The shade of a wall lamp tilts on this part, from straight to square with the arm, and its wiring runs through it. The datum is the tilt centre. The part sits in a 12 mm bore, between a 90° cone in front and a sprung seat behind that presses with 390 N. It leaves through a slot 7.2 mm wide, whose ends stop a neck of 4 mm radius. The shade's nipple has its face at 8 mm, an M8x1 thread to 17.5 mm and a flat floor at 19 mm; screwed tight on that floor, it sets the shade's distance. Three 1.7 mm cores come from the arm and must follow the tilt without a sharp bend. A 20 N push at the shade's rim, 240 mm away, has to be expected. 4,000 a year, in a dry room.

A ball of 11.9 mm fills the bore and gives the friction its longest lever. The stem is 8 mm thick, to meet the slot's ends, with flats 7 mm apart that keep it from spinning in the slot.

The cores run in a 4.5 mm bore. Toward the arm it opens into a slot 4 mm wide, in which they swing as the shade tilts. The slot's floor is rounded so that the bundle's middle bends to 7 mm, four times a core's diameter.

Behind the M8x1 thread a plain tip, 6.6 mm across and 2.5 mm long, reaches the nipple's floor, so the length of 19 mm sets the shade's distance and not the thread's run-out.

The weak section is the thread's root: 20 x 232 / 24.5 mm³ = 190 MPa, high for C360 brass, so a sample needs a push test. The flats are milled while the ball is still a cylinder to hold on, and the wire slot comes last. It is chromed.

The model, in FreeCAD:

```python
"""Ball stem."""

import FreeCAD as App
import Part
from FreeCAD import Vector

BALL_D = 11.9
STEM_D = 8
STEM_FLATS = 7
STEM_L = 19
STEM_BORE = 4.5
STEM_TIP_D, STEM_TIP_L = 6.6, 2.5  # a plain tip, which seats on the nipple's floor
WIRE_SLOT_W = 4
WIRE_BEND = 7
STEM_ROOT = round((BALL_D ** 2 - STEM_D ** 2) ** 0.5 / 2, 1)

r, tip, slot = STEM_D / 2, STEM_TIP_D / 2, WIRE_SLOT_W / 2
# the lead swings in a slot as the shade tilts, and bends over its rounded floor
bend = Part.makeTorus(WIRE_BEND, slot, Vector(WIRE_BEND, 0, WIRE_BEND), Vector(0, 1, 0))
saddle = Part.makeCylinder(
    WIRE_BEND, BALL_D, Vector(WIRE_BEND, -BALL_D / 2, WIRE_BEND), Vector(0, 1, 0)
).cut(bend)
wire_slot = (
    Part.makeBox(WIRE_BEND, WIRE_SLOT_W, WIRE_BEND + BALL_D, Vector(0, -slot, -BALL_D))
    .fuse(Part.makeCylinder(slot, WIRE_BEND + BALL_D, Vector(0, 0, -BALL_D)))
    .removeSplitter()
    .cut(saddle)
)
flats = [
    Part.makeBox(2 * BALL_D, STEM_D, STEM_L, Vector(-BALL_D, y, STEM_ROOT))
    for y in (-STEM_FLATS / 2 - STEM_D, STEM_FLATS / 2)
]
profile = Part.makePolygon([
    Vector(0, 0, 0),
    Vector(0, r, 0),
    Vector(0, r, STEM_L - STEM_TIP_L - r + tip),
    Vector(0, tip, STEM_L - STEM_TIP_L),
    Vector(0, tip, STEM_L),
    Vector(0, 0, STEM_L),
    Vector(0, 0, 0),
])
bore = Part.makeCylinder(STEM_BORE / 2, STEM_L + BALL_D, Vector(0, 0, -BALL_D))
stem = (
    Part.Face(profile)
    .revolve(Vector(0, 0, 0), Vector(0, 0, 1), 360)
    .fuse(Part.makeSphere(BALL_D / 2))
    .cut(bore)
    .cut(flats)
    .cut(wire_slot)
    .removeSplitter()
)

result = stem
Part.show(result)
```
